Four of these hold a sprung cradle, with battery and camera, below a drone's hub. Two also carry a small radio box. Datum: the axis of the tube from which the part hangs; x outboard, y up.

- Tube: 12 mm, thin-walled laminate. The hub's underside is only 8 mm above its axis. From it hangs a screw's button head, 5.7 mm across and 1.65 mm high, centred at x = -4.1 and 5.9 mm from the part's middle toward the tube's end. The part slides on from the tube's end, before the tube is fitted under the hub, then grips.
- Foot plate: bears upward at y = -91, centred on x = 24, with M3 screws from below at 8.5 mm either side. It reaches out along the tube, so its seat must be flat.
- Load, hard landing: 72 N down, acting 31 mm to one side along the tube.
- Radio box: 56 g, 52 x 39 mm, centred at (14, -28), on a 24 x 30 mm adhesive pad, 3 mm thick, centred at (20, -28), facing along the tube.
- Dry, dusty air.
- 8,000 a year.

An eye, a slanting strut, a foot and a panel for the radio box in one light piece, 8,000 times a year: that suits a die-casting in A380.

The frame is 8 mm thick. Its 12 mm spine is hollowed 2.8 mm deep from both faces into an I-section, which keeps the casting thin. The offset load bends it by 72 x 31 = 2.2 N m, about 45 MPa. A 3 mm web fills the outboard side and takes the adhesive pad. The frame stands 2.5 mm proud of the web, so the 3 mm pad holds the box 0.5 mm clear of the spine.

The eye is bored to 12.1 mm. Outside it measures 15.6 mm, because the hub leaves only 8 mm above the axis. A square end edge would foul the screw head under the hub by just under 0.1 mm, so both outer edges of the eye are cast with a 0.5 mm bevel, which clears the head by 0.2 mm. A slit toward the inboard side and an M2.5 screw close it on the tube.

The foot is 24 x 8 mm. It is cast 0.6 mm long and faced, since an overhanging plate on an uneven seat would bend its screws. The two M3 holes are drilled and tapped in a jig. Faces are drafted from the middle plane both ways.

CAD program (build123d, mm):

```python
"""Hanger."""

import math
from build123d import *

DRAFT = 1
CAST_DRAFT = 3
CLEAR = {2.5: 2.9, 3: 3.4, 4: 4.5}  # clearance holes by thread
SLIT = 1.2  # of every clamp
SEAT_PLAY = 0.1
LEAD_IN = 0.4  # chamfer of seats and tube ends
ROD_D = 12
CARRIER = (84, -8)
RAIL = (77.5, -96)
CLAMP_H = 16
HANGER_T, HANGER_WEB, HANGER_SCREW_X, HANGER_LUG = 8, 3, -11, 5
SOLE_STOCK = 0.6  # cast under the hanger's foot and faced off, so that the foot plate seats flat
EYE_BEVEL = 0.5  # on the eye's outer edges, to clear the screw head under the hub
DAMPER_X = 108
FOOT_SCREW_X = 8.5
BALL_H = 11
TRAY_Z = RAIL[1] + CLAMP_H / 2
FOOT_Z = TRAY_Z - BALL_H


def polar(r, angle, about=(0, 0)):
    return (about[0] + r * math.cos(math.radians(angle)), about[1] + r * math.sin(math.radians(angle)))


def bearing(a, b):
    return math.degrees(math.atan2(b[1] - a[1], b[0] - a[0]))


BOTH = (1, -1)
FROM_CORNER = (Align.MIN, Align.MIN)


def rod(d, start, way, length):
    return Solid.make_cylinder(d / 2, length, Plane(start, z_dir=way))


def cone(d, start, way, length, draft):
    """A round core or boss, d across at its start, that narrows by its draft."""
    return Solid.make_cone(d / 2, d / 2 - length * math.tan(math.radians(draft)), length, Plane(start, z_dir=way))


def raised(sketch, z, height, draft=DRAFT):
    """The sketch at level z, narrowing upward."""
    prisms = [Solid.extrude(face, (0, 0, height)) for face in sketch.faces()]
    return [Pos(0, 0, z) * p.draft([f for f in p.faces() if abs(f.normal_at().Z) < 0.5], Plane.XY, draft) for p in prisms]


def sunk(sketch, z, depth, draft=DRAFT):
    """The sketch at level z, narrowing downward."""
    return [s.mirror(Plane.XY.offset(z)) for s in raised(sketch, z, depth, draft)]


def patch(x0, x1, y0, y1, r=0):
    with BuildSketch() as shape:
        with Locations((x0, y0)):
            Rectangle(x1 - x0, y1 - y0, align=FROM_CORNER)
        if r:
            fillet(shape.vertices(), r)
    return shape.sketch


def figure(points, r=0):
    anticlockwise = sum(a[0] * b[1] - a[1] * b[0] for a, b in zip(points, points[1:] + points[:1])) > 0
    with BuildSketch() as shape:
        Polygon(*(points if anticlockwise else points[::-1]), align=None)
        if r:
            fillet(shape.vertices(), r)
    return shape.sketch


def belt(*circles):
    """The outline of a belt round circles (x, y, r), which are given anticlockwise."""
    pairs = list(zip(circles, circles[1:] + circles[:1]))
    ways = [bearing(a, b) - math.degrees(math.acos((a[2] - b[2]) / math.dist(a[:2], b[:2]))) for a, b in pairs]
    with BuildSketch() as shape:
        with BuildLine():
            for (a, b), way, onward in zip(pairs, ways, ways[1:] + ways[:1]):
                Line(polar(a[2], way, a), polar(b[2], way, b))
                ThreePointArc(polar(b[2], way, b), polar(b[2], way + (onward - way) % 360 / 2, b), polar(b[2], onward, b))
        make_face()
    return shape.sketch


def make_round(profile):
    """A piece of revolution about z, from its (radius, height) corners."""
    with BuildPart() as piece:
        with BuildSketch(Plane.XZ):
            add(figure(profile))
        revolve(axis=Axis.Z)
    return piece.part


def tube_seat(d, thickness, play=SEAT_PLAY):
    """The bored seat for a tube through a flat piece, with a lead-in at each mouth."""
    r, face = (d + play) / 2, thickness / 2
    half = [(0, face), (r + LEAD_IN, face), (r, face - LEAD_IN)]
    return make_round(half + [(x, -z) for x, z in half[::-1]])


def pinch_hole(thread, at, way, reach):
    """A screw's way across a slit: clear toward its head, tapped beyond."""
    return [rod(CLEAR[thread], at, way, reach), rod(thread, at, -Vector(way), reach)]


HANGER_FOOT = (DAMPER_X - CARRIER[0], FOOT_Z - CARRIER[1])


def hanger_casting(eye_core=11):
    """About the carrier tube: eye, spine with a web for the avionics, strut and foot."""
    x, y = HANGER_FOOT
    with BuildSketch() as frame:
        add(figure([(-6, -HANGER_LUG), (-6, -47), (x - 6, y + 7), (x - 12, y + 6), (x - 12, y - SOLE_STOCK), (x + 12, y - SOLE_STOCK), (x + 12, y + 6), (x + 4, y + 7), (6, -44),
                    (6, 0), (0, HANGER_LUG), (HANGER_SCREW_X - 4, HANGER_LUG), (HANGER_SCREW_X - 4, -HANGER_LUG)], 1))
    with BuildPart() as hanger:
        add(raised(frame.sketch, 0, HANGER_T / 2, 1.5))
        add(make_round([(0, 0), (7.8, 0), (7.7, HANGER_T / 2 - EYE_BEVEL), (7.7 - EYE_BEVEL, HANGER_T / 2), (0, HANGER_T / 2)]))  # the eye
        add(raised(patch(0, 33, -50, -4, 4), 0, HANGER_WEB / 2, CAST_DRAFT))
        add(sunk(patch(-3.8, 3.8, -43, -10, 1.5), HANGER_T / 2, 2.8, 5), mode=Mode.SUBTRACT)
        add(sunk(belt((1.8, -49, 2.3), (x - 3.5, y + 11, 2.2)), HANGER_T / 2, 2.8, 5), mode=Mode.SUBTRACT)
        add(sunk(patch(17, 22, -35, -19, 2), HANGER_WEB / 2, HANGER_WEB / 2, 5), mode=Mode.SUBTRACT)
        add(cone(eye_core, (0, 0, 0), (0, 0, 1), HANGER_T, -CAST_DRAFT), mode=Mode.SUBTRACT)
        mirror(about=Plane.XY)
    return hanger.part


with BuildPart() as hanger:
    add(hanger_casting())
    split(bisect_by=Plane((0, HANGER_FOOT[1], 0), z_dir=(0, 1, 0)))
    add(tube_seat(ROD_D, HANGER_T), mode=Mode.SUBTRACT)
    extrude(patch(-20, 0, -SLIT / 2, SLIT / 2), HANGER_T, both=True, mode=Mode.SUBTRACT)
    add(pinch_hole(2.5, (HANGER_SCREW_X, 0, 0), (0, -1, 0), HANGER_LUG + 1), mode=Mode.SUBTRACT)
    add([rod(3, (HANGER_FOOT[0] + s * FOOT_SCREW_X, HANGER_FOOT[1], 0), (0, 1, 0), 8) for s in BOTH], mode=Mode.SUBTRACT)

result = hanger.part
```
